- Outer skin for the top and outboard side of a robot's right camera housing: it takes sun, rain and knocks, and can be replaced.
- Datum: the housing's axis at the tilt axis. Plus is forward; angles run up from the outboard side and over the top.
- Housing: aluminium tube, 132 outside, from -138 to a front end cut at 14 degrees. That end is at +152 on the axis and further forward at the top.
- M3 threads in its 3 mm wall: at +46 and +98 at -15°, and at -90 and +98 at 125°.
- A rear cap stands out to -142 and should be sheltered.
- A lamp hangs below the housing and must stay free.
- The piece must go on and off with the housing in place.
- 100 a year.

The shield has to leave the housing sideways, so it wraps less than half of it: 175 degrees, from 35 below the outboard side to 140, over the top. It lifts straight off without being sprung open, and stays clear of the lamp.

I cut it flat from 1.5 mm 5052, with the slanted front end as a curve in the blank, and roll it to the tube's 66 mm radius. No tool is needed beyond the rolls. The front edge matches the housing's own cut. The rear runs to -146, which is 4 mm past the cap, and drips beyond the joint.

It lies directly on the tube. That makes it stiff and keeps it from rattling on four short M3 screws, but there is no air gap. It keeps heat out only by its white coat, and some of the sun's heat still passes into the housing.

The model, in build123d:

```python
"""Right sun shield."""

from build123d import *

SKIN = 1.5
TUBE_D = 132
VISOR_X = 152
VISOR_ANGLE = 14
SHIELD_REAR, SHIELD_ARC, SHIELD_HOLES = -146, (-35, 140), [(46, -15), (98, -15), (-90, 125), (98, 125)]
UNDER = (Align.CENTER, Align.CENTER, Align.MAX)
CUT = Mode.SUBTRACT


def raised(places, by):
    return [place * Pos(0, 0, by) for place in places]


def window(u0, u1, v0, v1, radius, plane=Plane.XY):
    with BuildSketch(plane) as sketch:
        with Locations(((u0 + u1) / 2, (v0 + v1) / 2)):
            RectangleRounded(abs(u1 - u0), abs(v1 - v0), radius) if radius else Rectangle(abs(u1 - u0), abs(v1 - v0))
    return sketch.sketch


def drill(places, d, depth):
    with Locations(*places):
        Cylinder(d / 2, depth, align=UNDER, mode=CUT)


def round_tube(s, spots, radius=TUBE_D / 2):
    """Places on the camera tube of side s: (x, degrees up from the outboard side)."""
    return [Pos(x, 0, 0) * Rot(s * (angle - 90), 0, 0) * Pos(0, 0, radius) for x, angle in spots]


VISOR = Plane(Pos(VISOR_X, 0, 0) * Rot(0, 90 + VISOR_ANGLE, 0))

with BuildPart() as sector:
    edge = Plane(Rot(180 - SHIELD_ARC[1], 0, 0))
    revolve(window(SHIELD_REAR, VISOR_X + TUBE_D / 2, TUBE_D / 2, TUBE_D / 2 + SKIN, 0, edge), Axis.X, SHIELD_ARC[1] - SHIELD_ARC[0])
    split(bisect_by=VISOR, keep=Keep.BOTTOM)
with BuildPart() as shield:
    thicken(sector.faces().sort_by(SortBy.AREA)[-1], -SKIN)  # its edges stand square to the sheet
    drill(raised(round_tube(-1, SHIELD_HOLES), SKIN), 3.6, 2 * SKIN)

result = shield.part
```
